Each tray stores 12 fibre splices. Four are stacked at 9 mm pitch; any one must open from the front. Datum: middle of the floor's underside; y runs back.

- Two soft holders centred at y ±25, each on four 3 mm pegs, 16 mm square, with 4.2 mm barbs to finish flush below.
- The lowest tray sits on M3 studs at x ±44.
- The leaf above, a tray or the lid, hinges at y 56, z 14 on 4 mm pins with 2.8 mm flats, x 73.7 to 80. Its front catch is 2 mm thick, x -5 to 0, ending at y -49.
- Its teeth, x 65.5 to 70.7, reach 6 mm from the hinge, 52 degrees below level when shut. The tray must hold it up by them: about 0.25 kg.
- This tray carries the same pins (at z 5), catch and teeth for the one below.
- Fibres enter beside the hinges, are tied there, and bend at R37.5 or more.
- 12,000 a year.

At 12,000 a year with this many small features, moulded ABS is the choice: walls near 2 mm, 1 degree of draft.

The floor is 180 x 92 mm with round ends, squared off at the rear. The wall's inner face is R43 there, so fibre lies at about R40 under eight tabs, each with a window below it for the mould. The half turn into all but the outermost splices is tighter and misses the limit: the innermost lie at y ±15, which gives (40 + 15) / 2 = R27.5, 10 mm too little. No cure lies within the brief: a half turn of R37.5 into y ±15 starts 75 - 15 = 60 mm out on the other side, past the hinges at y 56 and the catch at y -49. So the lead engineer must choose before the mould is cut:

- Move the brief's positions. This is the better way, as it keeps twelve splices and R37.5. The trays and the lid grow 20 mm in depth, with the wall's inner face at R53 and the holders at y ±35. Fibre then lies at R50 and the innermost splices at y ±25, which gives (50 + 25) / 2 = R37.5. Hinges, catch and entries move out 10 mm with the edges, and the studs 10 mm back. That sets the hinges 20 mm further back in the drawer, where the fibres of raised trays would run into the cable anchors. So the drawer and its housing grow 20 mm in depth as well, and the anchors, tube clips and glands move back with the rear wall. The leaf to be held up gains about 0.03 kg and its weight lies 10 mm further from the hinges, so the stays carry about a third more.
- Keep the positions and lower the limit to R27.5. Fibre to ITU-T G.657.A allows that, but the fibre in the customer's cable may be older.

Until that is settled, the tray keeps to the brief's positions and misses the limit at ten of its twelve splices.

The eyes have a 2.4 mm throat. The pins' flats snap through, and once turned their full 4 mm cannot get out. Beside each eye a 3 mm spring leaf bites 1.6 mm under the tooth; over its 25 mm length that strains the ABS about 1.1%. The rear wall is 3 mm thick there, because the load twists it.

At the front, a 2.5 mm sprung arm hooks 1.3 mm over the catch, square below so that it cannot ride off. A slanted tab releases it. Tongues at the entries take the ties.

The part in CadQuery (millimetres):

```python
"""Splice tray. Holds twelve splices; the next tray snaps into its eyes and under its latch, and rests on its stays when raised"""

import math

import cadquery as cq

SIDES = (-1, 1)
corner_r = 3
small_r = 1
M2 = 2
M3 = 3
M4 = 4
clear_d = {M2: 2.3, M3: 4, M4: 5}  # clearance holes, by thread
wall, root_r, draft, shutoff_draft, play = 2, 0.5, 1, 3, 0.3
tray_l = 180
tray_r = 46
tray_h = 9
tray_end, entry_x, wall_r, wall_sweep = tray_l / 2 - tray_r, 80, tray_r - wall, 145
tie_y, tie_z, tie_t, tie_neck, tie_head = 40, 1.5, 1.5, (12, 4.5), (2.5, 7)
tab_l, tab_w, tab_t, tab_x, tab_angle = 7, 10, 2, 28, 30
window_l, window_w, window_bite, well_d, well_wall = 9, 12, 0.6, 10, 1.4
hinge_y, hinge_z, pin_d, pin_flats = 56, 5, 4, 2.8
eye_r, eye_t, eye_throat, eye_mouth = 4.2, 6, 2.4, 3.4
knuckle_x, knuckle_t = entry_x - eye_t - play, 3
stay_angle, stay_bite, stay_ramp, stay_x, stay_w, stay_h, tooth_l = 52, 1.6, (1.4, 1), 65.5, 4, 14.5, 5
leaf_box = 28
leaf_cell = 7
leaf_root = 42
leaf_t = 3
leaf_y, stay_foot = hinge_y - tooth_l - wall / 2 + stay_bite, stay_h - tray_h + play
catch_l, catch_depth, catch_land, grip_w, grip_angle = 3, 1.3, 0.5, 12, 35
latch_root, latch_x, latch_y, latch_z = -28, -5, -tray_r - catch_l - play, 2.6
latch_w = 5
latch_t = 2.5
latch_post = 3
hook_foot, hook_h, release_l, release_angle = 5.5, 5, 11, 45
holder_y = 25
peg_d = 3
peg_seat = 5
peg_pitch = 16


def polar(x, angle, r):
    """A place at radius r round (x, 0), turned to face outward."""
    return cq.Location((x, 0, 0)) * cq.Location((0, 0, 0), (0, 0, 1), angle) * cq.Location((r, 0, 0))


holders = [(0, s * holder_y) for s in SIDES]
tabs = [polar(x, s * turn, wall_r - wall / 2)
        for x, turn in ((tray_end, tab_angle), (tab_x, 90), (-tab_x, 90), (-tray_end, 180 - tab_angle)) for s in SIDES]


def keyhole(d, throat, mouth, high):
    """A round seat under a narrow throat, with a flared mouth."""
    half = [(throat / 2, 0), (throat / 2, d / 2), (mouth / 2, high)]
    outline = half + [(-x, y) for x, y in reversed(half)]
    return cq.Sketch().circle(d / 2).polygon(outline + outline[:1]).clean()


def make_tray_lid():
    """A tray's floor and rear wall, with its two hinge knuckles, its catch and a grip at each front corner"""
    mid_knuckle = knuckle_x - knuckle_t / 2
    hinge = cq.Workplane("YZ", origin=(mid_knuckle, hinge_y, hinge_z))
    knuckle = (
        cq.Workplane(origin=(knuckle_x - knuckle_t, wall_r, 0))
        .rect(knuckle_t, hinge_y + corner_r - wall_r, centered=False)
        .extrude(tray_h - play, taper=draft)
        .faces(">Y").edges("|X").fillet(corner_r)
    )
    # pin: its flats snap through the eye's throat, and turn across it as the tray opens
    pin = hinge.placeSketch(cq.Sketch().circle(pin_d / 2).rect(pin_flats, pin_d, mode="i")).extrude(entry_x - mid_knuckle)
    # stay tooth, level when the tray is raised
    tooth = (
        hinge.polarArray(tooth_l / 2, 180 + stay_angle, 360, 1)
        .slot2D(tooth_l + wall, wall)
        .extrude(stay_x - mid_knuckle)
    )
    knuckles = knuckle.union(pin).union(tooth).mirror("YZ", union=True)

    grips = (
        cq.Workplane()
        .pushPoints([polar(s * tray_end, -s * grip_angle, s * tray_r) for s in SIDES])
        .rect(grip_w, grip_w)
        .extrude(wall)
        .edges("|Z").fillet(corner_r)
    )
    rear_wall = (
        cq.Workplane(origin=(0, wall_r, wall))
        .rect(2 * entry_x, wall)
        .extrude(tray_h - wall, taper=draft)
    )
    return (
        knuckles
        .union(cq.Workplane().slot2D(tray_l, 2 * tray_r).extrude(wall))
        .union(cq.Workplane(origin=(-entry_x, 0, 0)).box(2 * entry_x, tray_r, wall, centered=False))
        .union(cq.Workplane(origin=(latch_x, -tray_r - catch_l, 0)).box(latch_w, tray_r + catch_l, wall, centered=False))
        .union(grips)
        .union(rear_wall)
    )


def tray_windows():
    """The room under each tab, open through the tray's floor."""
    return (
        cq.Workplane()
        .pushPoints([tab * cq.Location((window_bite - window_l / 2, 0, 0)) for tab in tabs])
        .rect(window_l, window_w)
        .extrude(tray_h - tab_t, taper=shutoff_draft)
    )


def tray_corners():
    """At each rear corner of a tray: an eye and a sprung stay for the next tray, and a tongue for a tie."""
    top, eye_z = tray_h - play, tray_h + hinge_z
    eye_l = eye_t + 2 * play
    eye_centre = cq.Workplane("YZ", origin=(entry_x, hinge_y, eye_z))
    eye = (  # eye, on a strut
        cq.Workplane("YZ", origin=(entry_x, 0, 0))
        .polyline([(wall_r, 1.5 * wall), (hinge_y, eye_z - pin_d / 2), (hinge_y - pin_d, eye_z), (tray_r, top), (wall_r, top)])
        .close()
        .extrude(-eye_l)
        .union(eye_centre.circle(eye_r).extrude(-eye_l))
        .cut(eye_centre.placeSketch(keyhole(pin_d + play, eye_throat, eye_mouth, eye_r)).extrude(-eye_l))
        # side play for the next tray's knuckle
        .cut(cq.Workplane(origin=(0, hinge_y, top)).box(2 * (entry_x - eye_t), tray_r, 2 * tray_h, centered=(True, True, False)))
    )

    # stay: a spring leaf behind the rear wall, rooted in a stiff box
    root_l, leaf_l, box_w = leaf_root - leaf_box, stay_x + stay_w - leaf_box, leaf_y - wall_r
    cell_w = box_w - leaf_t - wall / 2
    cell_y = -leaf_t - cell_w / 2
    cell = cq.Sketch().rect(leaf_cell, cell_w).vertices().fillet(small_r).reset()
    leaf = (
        cq.Sketch()
        .polygon([(0, -box_w), (root_l, -box_w), (root_l, -leaf_t), (leaf_l, -leaf_t), (leaf_l, 0), (0, 0), (0, -box_w)])
        .push([(root_l - small_r + leaf_cell / 2, cell_y)])
        .face(cell, mode="s")
        .reset()
        .clean()
    )
    stay = (
        cq.Workplane(origin=(leaf_box, leaf_y, 0))
        .placeSketch(leaf)
        .extrude(top, taper=draft)
        .cut(
            cq.Workplane(origin=(leaf_box + wall + leaf_cell / 2, leaf_y + cell_y, 0))
            .placeSketch(cell)
            .extrude(top, taper=-draft)
        )
    )
    # the wall is thicker from stay to knuckle, where raised trays twist it
    thick_wall = (
        cq.Workplane(origin=(leaf_root - wall, wall_r, wall))
        .rect(knuckle_x - leaf_root, tray_r - wall_r, centered=False)
        .extrude(top - wall, taper=draft)
    )
    # room for the head of the stay below
    head_room = (
        cq.Workplane(origin=(stay_x - small_r, leaf_y - leaf_t, 0))
        .box(stay_w + small_r, leaf_t, stay_foot, centered=False)
    )
    # head: the tooth clicks past it and rests on its ramp
    head = (
        cq.Workplane("YZ", origin=(stay_x, leaf_y, 0))
        .polyline([(-leaf_t, stay_foot), (0, stay_foot), (0, stay_h - stay_ramp[1]), (-stay_ramp[0], stay_h), (-leaf_t, stay_h)])
        .close()
        .extrude(stay_w)
    )
    # raised tongue: a tie passes under it and round the entering fibres
    tongue = (
        cq.Workplane(origin=(entry_x + tie_neck[0] / 2, tie_y, tie_z))
        .rect(*tie_head)
        .extrude(tie_t)
        .edges("|Z").fillet(small_r)
        .union(cq.Workplane(origin=(entry_x, tie_y, tie_z)).rect(*tie_neck).extrude(tie_t))
    )
    return (
        eye.union(stay).union(thick_wall)
        .cut(head_room)
        .union(head)
        .union(tongue)
        .mirror("YZ", union=True)
    )


def on_wall(s, sweep):
    """A point on the wall's centre line, swept round an end of the tray from the front."""
    a = math.radians(sweep)
    return s * (tray_end + wall_r * math.sin(a)), -wall_r * math.cos(a)


# wall, with an entry beside each hinge
fibre_wall = (
    cq.Workplane(origin=(0, 0, wall))
    .moveTo(*on_wall(-1, wall_sweep))
    .threePointArc(on_wall(-1, wall_sweep / 2), (-tray_end, -wall_r))
    .lineTo(tray_end, -wall_r)
    .threePointArc(on_wall(1, wall_sweep / 2), on_wall(1, wall_sweep))
    .offset2D(wall / 2)
    .extrude(tray_h - wall, taper=draft)
)
# wells keep the fibre off the nuts
well_centres = cq.Workplane(origin=(0, 0, wall)).pushPoints([(s * tray_end, 0) for s in SIDES])
wells = (
    well_centres.circle(well_d / 2 + well_wall).extrude(tray_h - wall, taper=draft)
    .cut(well_centres.circle(well_d / 2).extrude(tray_h - wall, taper=-draft))
)
part = make_tray_lid().union(fibre_wall).union(wells)

floor = max(part.faces("+Z").vals(), key=lambda f: f.Area())
roots = [e for wire in floor.innerWires() for e in wire.Edges()]
roots += part.edges(cq.selectors.NearestToPointSelector((0, wall_r - wall / 2, wall))).vals()
part = part.newObject(roots).fillet(root_r)

part = part.union(tray_corners())
part = (
    part.faces("<Z").workplane(origin=(0, 0, 0))
    .pushPoints([(s * tray_end, 0) for s in SIDES])
    .hole(clear_d[M3])
    .pushPoints([(x + i * peg_pitch / 2, y + j * peg_pitch / 2) for x, y in holders for i in SIDES for j in SIDES])
    .cboreHole(peg_d, peg_seat, wall / 2)
)

# tabs
part = part.union(
    cq.Workplane(origin=(0, 0, tray_h))
    .pushPoints([tab * cq.Location(((wall / 2 - tab_l) / 2, 0, 0)) for tab in tabs])
    .rect(tab_l + wall / 2, tab_w)
    .extrude(-tab_t)
    .edges("|Z").fillet(small_r)
)
part = part.cut(tray_windows())

# latch: a post, and a spring arm that ends in a release tab
post = (
    cq.Workplane(origin=(latch_root - latch_post, latch_y - latch_t, 0))
    .rect(latch_post, latch_t - latch_y - wall_r, centered=False)
    .extrude(tray_h, taper=draft)
)
arm_l = latch_x + latch_w - latch_root + latch_post
turn = math.radians(release_angle)
tip_x, tip_y = release_l * math.cos(turn), -release_l * math.sin(turn)
arm = (
    cq.Sketch()
    .polygon([
        (-arm_l, 0),
        (-arm_l, -latch_t),
        (-latch_t * math.tan(turn / 2), -latch_t),
        (tip_x - latch_t * math.sin(turn), tip_y - latch_t * math.cos(turn)),
        (tip_x, tip_y),
        (0, 0),
        (-arm_l, 0),
    ])
    .vertices(">(1,-1,0)")
    .fillet(small_r)
    .reset()
)
part = part.union(post).union(
    cq.Workplane(origin=(latch_x + latch_w, latch_y, latch_z))
    .placeSketch(arm)
    .extrude(tray_h - play - latch_z, taper=draft)
)
part = part.edges(
    cq.selectors.NearestToPointSelector((latch_root, latch_y, (latch_z + tray_h) / 2))
).fillet(small_r)

# room for the hook of the tray below, and between the tabs
part = part.cut(
    cq.Workplane(origin=(latch_x - 2 * play, latch_y - release_l, 0))
    .box(2 * release_l, release_l, hook_foot, centered=False)
)

# hook, square below and with a lead-in above
foot, seat, nose = hook_foot - tray_h, wall + play / 2, play + catch_depth
part = part.union(
    cq.Workplane("YZ", origin=(latch_x, latch_y, tray_h))
    .polyline([(-latch_t, foot), (0, foot), (0, seat), (nose, seat), (nose, seat + catch_land), (0, hook_h), (-latch_t, hook_h)])
    .close()
    .extrude(latch_w)
)

result = part
```
